Close the service opening at the foot of a robot's arm. Behind it lie the screws that hold the arm, and the cable loom.

The foot's end face is a ring, 88 mm outside and 75 mm inside, flat, with four M3 threads on an 81 mm circle at 45, 135, 225 and 315 degrees. On the side where the arm's tube leaves, the same flat face runs on past the ring, to a straight edge 48 mm from the centre. The nearest screw heads are 23 mm behind that face. A sealant that stays soft may be used on the ring, as the robot must resist water jets and dust (IP65).

If the robot rolls over with a load in its gripper, up to 310 N can rest on the middle of this part, which mustn't be left dented. It comes off only for service. Quantity: 50 a year.

Nothing but a flat disc is needed. It is 88 mm in diameter, flush with the foot's round edge, so it leaves the face toward the tube bare but covers the whole 6.5 mm ring and gives the sealant its full width.

The roll-over sets the thickness. With 310 N at the middle and the edge merely resting on the ring, a 2 mm aluminium disc sags by about 0.4 mm, and the stress stays near 100 MPa if the load spreads over 20 mm. 6061 springs back from that, and the screw heads behind are far away.

Four 3.4 mm holes take M3 button heads. These stand on the surface, as a 2 mm sheet has little depth for countersinks. The disc is cut complete by laser, holes included, and is left bare.

The model, in build123d:

```python
"""Foot lid. z runs outward along the ring's axis; the foot's end face, on which the lid lies, is at z = 85."""

import math
from build123d import *

CLEAR = {2: 2.4, 2.5: 2.9, 3: 3.4, 4: 4.5, 5: 5.5, 6: 6.6, 8: 9}
FOOT_R = 44
FOOT_OUT = 85
FOOT_LID_PCD = 81
UP = (Align.CENTER, Align.CENTER, Align.MIN)
CUT = Mode.SUBTRACT
Z = Vector(0, 0, 1)


def polar(radius, degrees):
    return radius * math.cos(math.radians(degrees)), radius * math.sin(math.radians(degrees))


def ring_of(diameter, count, start=0):
    return [polar(diameter / 2, start + 360 * k / count) for k in range(count)]


def seats(way, points):
    """Where screws bear: one place for each point, its z toward the head."""
    return [Location(Plane(tuple(point), z_dir=way)) for point in points]


def level(z, points, way=1):
    return seats(Z * way, [(x, y, z) for x, y in points])


FOOT_LID_SCREWS = level(FOOT_OUT + 2, ring_of(FOOT_LID_PCD, 4, 45))


def post(d, z0, z1, mode=Mode.ADD):
    with Locations((0, 0, min(z0, z1))):
        Cylinder(d / 2, abs(z1 - z0), align=UP, mode=mode)


def drilled(places, d, depth):
    with Locations(*places):
        post(d, 0, -depth, CUT)


with BuildPart() as lid:
    post(2 * FOOT_R, FOOT_OUT, FOOT_OUT + 2)
    drilled(FOOT_LID_SCREWS, CLEAR[3], 2)

result = lid.part
```
